- Job: two posts side by side hold a track's guide rail out from the hull of a tracked robot.
- Hull end: flat wall 12.7 mm thick, with an 11 mm hole on each post's axis. The axes are 80 mm apart, and the wall can be reached from inside.
- Outer end: the flat back of an aluminium bracket plate, 136.3 mm from the wall.
- Load: when the robot rocks on a stair edge, each post takes 1.75 kN upward, shocks included, acting 160 mm out from the wall.
- Room: moving belts come within 38 mm of the post's axis.
- Surroundings: outdoors, wet, gritty.
- Quantity: 4 a year.

The load bends the post hardest at the wall: 1.75 kN × 160 mm = 280 N m. One M10 screw from inside the hull has to hold that, with the post trying to tip about the rim of its foot. The foot's radius therefore sets the screw's pull. At 44.45 mm diameter it is 280 N m / 22 mm, about 13 kN, which an M10 carries. A slimmer post would raise the pull in proportion.

Bending stress at the foot is only about 32 MPa, so plain 6061-T6 bar will do, turned to length with both ends square. The thread is 21 mm deep, because aluminium needs a long engagement.

The outer end stays plain and is welded to the bracket. The load acts only some 24 mm beyond that weld, so the softened metal there sees little bending. At 22 mm radius the post also stays 16 mm clear of the belts.

The part in CadQuery (millimetres):

```python
"""Rail post. z runs outward along its axis from the robot's middle plane; the outside of the hull's wall, where the foot stands, is at z = 175."""

import cadquery as cq

HALF_INCH = 12.7
LEAD_IN = 0.5
MAIN_RAIL_IN = 324
POST_D = 44.45
HULL_Y = 175
METRIC = {3: (0.5, 2.5, 3.4, 6.5), 4: (0.7, 3.3, 4.5, 8), 5: (0.8, 4.2, 5.5, 10), 6: (1, 5, 6.6, 11), 8: (1.25, 6.8, 9, 15), 10: (1.5, 8.5, 11, 18)}


def tapped(body, m, depth):
    """Blind threads, with the tap drill's run-on."""
    foot = cq.Workplane("XY", origin=(0, 0, HULL_Y))
    thread = foot.circle(m / 2).extrude(depth)
    drill = foot.circle(METRIC[m][1] / 2).extrude(depth + 2 * METRIC[m][0])
    return body.cut(thread).cut(drill)


post = (
    cq.Workplane("XY", origin=(0, 0, HULL_Y))
    .circle(POST_D / 2)
    .extrude(MAIN_RAIL_IN - HALF_INCH - HULL_Y)
    .edges("%CIRCLE")
    .chamfer(LEAD_IN)
)
post = tapped(post, 10, 21)

result = post
```
